This rail guides one side of a 9.5 kg switch box onto a busway duct 103.2 mm wide. It fixes under the box's flat back, and another rail does the same across the duct.

Measure y from the duct's centreline, x from the box's middle and depth from the box's back.

- Five screws, up to M5, pass up through rail and box at y 62.4, x -122, -60, 24, 95 and 109.
- Two M6 clamp bolts pass at y 66, x ±156. Each clamp has a toe 24 mm wide that reaches inward to the duct, moving between 13.5 and 19.5 mm deep.
- An earth spring 18 mm wide is riveted under the rail at y 101, x 79.5, with a 6 mm rivet. It reaches the duct between 7 and 35.5 mm deep.
- A hanger needs an 11 x 15 mm slot at y 101, x -151.5, near the head end.

The duct must enter freely by hand. 1,500 a year, indoors.

One angle does both jobs: a flange against the box and a skirt beside the duct. It is 1.5 mm DC01, laser cut with one bend, then spot welded to the box and powder coated. Powder under the earth spring would insulate it from the rail, so mask its rivet hole and a 16 mm spot round it on the flange's underside, and leave them bare.

The skirt's inner face stands 52 mm from the centreline. With its partner that makes 104 mm, or 0.4 mm of play a side on the duct. It reaches 41 mm deep, so it guides the box well before the clamps are tightened. The flange runs out to 110 mm to carry the earth spring's rivet.

Windows let the moving parts through. Those for the clamps are 25 x 9 mm, from 12 to 21 mm deep, which covers the toe's whole travel. The earth spring's is 20 x 30 mm. At 348 mm long, the rail keeps 5.5 mm of metal beyond each clamp window. There is also an 11 x 15 mm slot in the flange near the head end.

CAD program (FreeCAD, mm):

```python
"""Near rail. It lies at negative y; z is 0 at the box's back and minus the depth below it."""

import math

import FreeCAD as App
import Part
from FreeCAD import Vector

SHEET = 1.5
FRAME_T = 2.5
HEAVY = 4
PLAY = 0.2
M5_CLEAR = 5.5
M6_CLEAR = 6.6
EARTH_HOLE = 6.1
SPACER = 5
BACK = 41
RAIL_GAP, RAIL_L, RAIL_EDGE = 104, 348, 110
FLANGE_Y, HANGER_X, EARTH_X, EARTH_W = 101, -151.5, 79.5, 18
CLAMP_X = 156
CLAMP_Y = 66
CLAMP_W = 24
CLAMP_DROP = 12
FRAME_SCREWS = (-122, -60)
LEG_SCREWS = (95, 109)
BLOCK_X = 24
POLE_PITCH = 38
FAR = 50  # y of the inner face of the switch's far side frame, inside the box
HEX_L = 3 * POLE_PITCH + HEAVY
NEAR = FAR - HEX_L - SPACER - 2 * PLAY
FRAME_Y, FOOT_HOLE = {-1: NEAR - FRAME_T, 1: FAR}, 13.5  # by side


def rail_screws(side):
    return [(x, FRAME_Y[side] + FOOT_HOLE) for x in (*FRAME_SCREWS, *LEG_SCREWS, BLOCK_X)]


def hole(x, y, d):
    """A cutter for a round hole through the flange."""
    return Part.makeCylinder(d / 2, SHEET, Vector(x, y, -SHEET))


def slot(x, y, length, width):
    """A cutter for a slot along x through the flange."""
    r = width / 2
    a, b = x - length / 2 + r, x + length / 2 - r
    z = -SHEET
    wire = Part.Wire([
        Part.LineSegment(Vector(a, y - r, z), Vector(b, y - r, z)).toShape(),
        Part.Arc(Vector(b, y - r, z), Vector(b + r, y, z), Vector(b, y + r, z)).toShape(),
        Part.LineSegment(Vector(b, y + r, z), Vector(a, y + r, z)).toShape(),
        Part.Arc(Vector(a, y + r, z), Vector(a - r, y, z), Vector(a, y - r, z)).toShape(),
    ])
    return Part.Face(wire).extrude(Vector(0, 0, SHEET))


def window(x, top, width, height):
    """A cutter for a rectangular window through the skirt."""
    return Part.makeBox(width, 2 * RAIL_EDGE, height, Vector(x - width / 2, -RAIL_EDGE, top - height))


side = -1

skirt = side * (RAIL_GAP + SHEET) / 2
outer = skirt - side * SHEET / 2
inner = skirt + side * SHEET / 2
edge = side * RAIL_EDGE

# the bend: inside radius SHEET, outside radius 2 * SHEET
bend_y, bend_z = inner + side * SHEET, -2 * SHEET
c = math.sqrt(0.5)


def at(y, z):
    """A point of the section, at the rail's low x end."""
    return Vector(-RAIL_L / 2, y, z)


def bend_middle(r):
    return at(bend_y - side * r * c, bend_z + r * c)


section = Part.Wire([
    Part.LineSegment(at(edge, 0), at(bend_y, 0)).toShape(),
    Part.Arc(at(bend_y, 0), bend_middle(2 * SHEET), at(outer, bend_z)).toShape(),
    Part.LineSegment(at(outer, bend_z), at(outer, -BACK)).toShape(),
    Part.LineSegment(at(outer, -BACK), at(inner, -BACK)).toShape(),
    Part.LineSegment(at(inner, -BACK), at(inner, bend_z)).toShape(),
    Part.Arc(at(inner, bend_z), bend_middle(SHEET), at(bend_y, -SHEET)).toShape(),
    Part.LineSegment(at(bend_y, -SHEET), at(edge, -SHEET)).toShape(),
    Part.LineSegment(at(edge, -SHEET), at(edge, 0)).toShape(),
])
rail = Part.Face(section).extrude(Vector(RAIL_L, 0, 0))

cutters = [
    slot(HANGER_X, side * FLANGE_Y, 15, 11),
    hole(EARTH_X, side * FLANGE_Y, EARTH_HOLE),
]
cutters += [hole(x, y, M5_CLEAR) for x, y in rail_screws(side)]
cutters += [hole(x, side * CLAMP_Y, M6_CLEAR) for x in (-CLAMP_X, CLAMP_X)]

# windows for the clamps and the earth spring
cutters += [window(x, -CLAMP_DROP, CLAMP_W + 1, 9) for x in (-CLAMP_X, CLAMP_X)]
cutters.append(window(EARTH_X, -21.5 + 30 / 2, EARTH_W + 2, 30))

result = rail.cut(cutters)
Part.show(result)
```
